- Side plate of an adapter that hangs a digging grab from an excavator's quick coupler. Two per adapter, 120 a year.
- Datum: axis of the grab's pivot tube; x to the rear, z up.
- The coupler's 60 mm bar seats at x = 76, z = 150. It arrives from the rear and needs 4 mm of play.
- The coupler's wedge bears at 45 degrees between (630, 166) and (664, 200). It pushes the plate rearward and down.
- Between bar and wedge the coupler's body lies above z = 168.
- A 30 mm cross plate meets the inner face at x = 275 to 632, z = 88 to 118. A 45 mm sloping plate meets it in front of that.
- Worst load: the bar lifts this hook with 34 kN when the grab is stuck.
- Outdoor use, with knocks at every coupling.

The bar has to slide in easily and then be held by the wedge alone, so the mouth is an open hook, 64 mm high, facing the rear. Its floor stays level to x = 124, until the bar has passed under the tip, and only then ramps up.

The plate is 35 mm S355. In front of the bar the hook is 50 mm deep. The 34 kN act 57 mm from the middle of that section: in a straight bar that would be 34,000 × 57 / (35 × 50² / 6) = 133 MPa. But the hook is sharply curved, from radius 32 to radius 82, and its inside takes more. The neutral line lies at radius 50 / ln(82 / 32) = 53.1, which is 3.86 mm inside the middle and 21.1 mm from the inner edge: 34,000 × 57 × 21.1 / (35 × 50 × 3.86 × 32) = 189 MPa, plus 19 MPa of direct pull. About 210 MPa, against a yield point of 345 MPa at this thickness, leaves a factor of 1.6 for jerks.

The profile is flame-cut with stock on the coupler's side. Mouth and wedge face are then milled in one clamping, because their distance apart decides whether the wedge tightens. A 12 mm radius at the wedge face's foot avoids a sharp notch.

CAD program (CadQuery, mm):

```python
"""Hook plate, drawn flat: x is the brief's x, y is the brief's z, and the thickness runs along z."""

from math import asin, atan2, cos, degrees, hypot, radians, sin
import cadquery as cq


def polar(centre, radius, angle):
    return centre[0] + radius * cos(radians(angle)), centre[1] + radius * sin(radians(angle))


def bearing_of(a, b):
    return degrees(atan2(b[1] - a[1], b[0] - a[0]))


def gap_between(a, b):
    return hypot(b[0] - a[0], b[1] - a[1])


COUPLER_BAR_D, HOOK_PLAY = 60, 4  # the mouth is nowhere narrower than both together; the wedge draws the bar home
HOOK_T = 35
HOOK_CENTRE = (76, 150)
HOOK_R = 82
HOOK_FILLET = 12
HOOK_BELLY = (70, 28), (125, 14), (275, 44), (645, 72), (690, 128)
HOOK_NOSE = (728, 134), (728, 196), (690, 214), (664, 200), (630, 166), (275, 168)
HOOK_TIP_X, HOOK_TIP_R, HOOK_RAMP_X = 106, 22, 124  # the floor stays level until the bar has passed the tip
HOOK_MOUTH_R = (COUPLER_BAR_D + HOOK_PLAY) / 2
HOOK_TIP = (HOOK_TIP_X, HOOK_CENTRE[1] + HOOK_MOUTH_R + HOOK_TIP_R, HOOK_TIP_R)


def contour(*nodes):
    """A closed outline, anticlockwise, over corners (x, y) and round circles (x, y, r); r below 0 is a hollow."""
    nodes = [(*n, 0)[:3] for n in nodes]
    pairs = list(zip(nodes, nodes[1:] + nodes[:1]))
    ways = [bearing_of(a, b) - degrees(asin((b[2] - a[2]) / gap_between(a, b))) for a, b in pairs]
    sketch = cq.Workplane("XY").moveTo(*polar(nodes[0], nodes[0][2], ways[-1] - 90))
    for (a, b), before, way in zip(pairs, ways[-1:] + ways, ways):
        if a[2]:
            turn = (way - before) % 360 if a[2] > 0 else -((before - way) % 360)
            sketch = sketch.threePointArc(*[polar(a, a[2], before + part * turn - 90) for part in (0.5, 1)])
        sketch = sketch.lineTo(*polar(b, b[2], way - 90))
    return sketch.close()


mouth = [(x, HOOK_CENTRE[1], -HOOK_MOUTH_R) for x in (HOOK_RAMP_X, HOOK_CENTRE[0])]
belly_corner, nose_corner = [
    cq.selectors.NearestToPointSelector((*p, HOOK_T / 2)) for p in (HOOK_BELLY[-1], HOOK_NOSE[-2])
]

result = (
    contour(*HOOK_BELLY, *HOOK_NOSE, *mouth, HOOK_TIP, (*HOOK_CENTRE, HOOK_R))
    .extrude(HOOK_T)
    .edges(belly_corner + nose_corner)
    .fillet(HOOK_FILLET)
)
```
